To show that a syringe pump's motor has stalled, a rotating target is needed on its 5 mm rear shaft, which has a flat 0.5 mm deep and turns at up to 360 rpm. Two reflective sensors, a quarter of the target's pitch apart, look at it from a fixed board at a radius of 9.5 mm; from the board's face, the target's face belongs at 2.7 mm and the shaft ends at 8.9 mm. The two signals together must tell positions 10 degrees apart, the space around the shaft is 42 mm square, dry and closed, save that the board's cable socket stands in it, 14.1 mm from the shaft's axis at its nearest and 7 mm high, and 1,500 pumps a year take one each.

Two sensors a quarter pitch apart give four changes for each mark. Twelve marks therefore make 48 changes a turn, or 7.5 degrees, inside the 10 asked.

The marks are holes in a bright face: metal reflects and a hole does not, so nothing has to be printed. At a radius of 9.5 mm the pitch is 4.97 mm. Holes of 2.5 mm take half of it, which makes bright and dark about equally long.

The disc is turned from 6061-T6 in one piece with its hub, so its face runs true to the bore, and is then drilled. It is 25 mm across, which leaves 1.75 mm of rim outside the holes and 1.6 mm of air to the cable socket, and 1 mm thick.

The hub, 12 mm across and 5 long, points away from the board, where its M3 set screw can be reached and tightened on the shaft's flat. Disc and hub end 8.7 mm from the board, just within the shaft's end.

The model, in CadQuery:

```python
"""Encoder disc. z = 0 is the face that looks at the board, 2.7 mm from it; Z runs from there toward the shaft's end."""

import cadquery as cq

LEAD_IN = 0.4
SHAFT_D = 5
DISC_D, DISC_T, DISC_HUB, DISC_HOLES, DISC_HOLE, DISC_TRACK = 25, 1, (12, 5), 12, 2.5, 9.5

# The shaft's through hole has a lead-in at both ends.
disc = (
    cq.Workplane("XY")
    .circle(DISC_D / 2)
    .extrude(DISC_T)
    .faces(">Z")
    .workplane()
    .circle(DISC_HUB[0] / 2)
    .extrude(DISC_HUB[1])
    .faces(">Z")
    .workplane()
    .hole(SHAFT_D)
    .edges(cq.selectors.RadiusNthSelector(0))
    .chamfer(LEAD_IN)
)

track = (
    cq.Workplane("XY")
    .polarArray(DISC_TRACK, 0, 360, DISC_HOLES)
    .circle(DISC_HOLE / 2)
    .extrude(DISC_T)
)
set_screw = (
    cq.Workplane("YZ", origin=(0, 0, DISC_T + DISC_HUB[1] / 2))
    .circle(1.5)
    .extrude(DISC_HUB[0])
)

result = disc.cut(track).cut(set_screw)
```
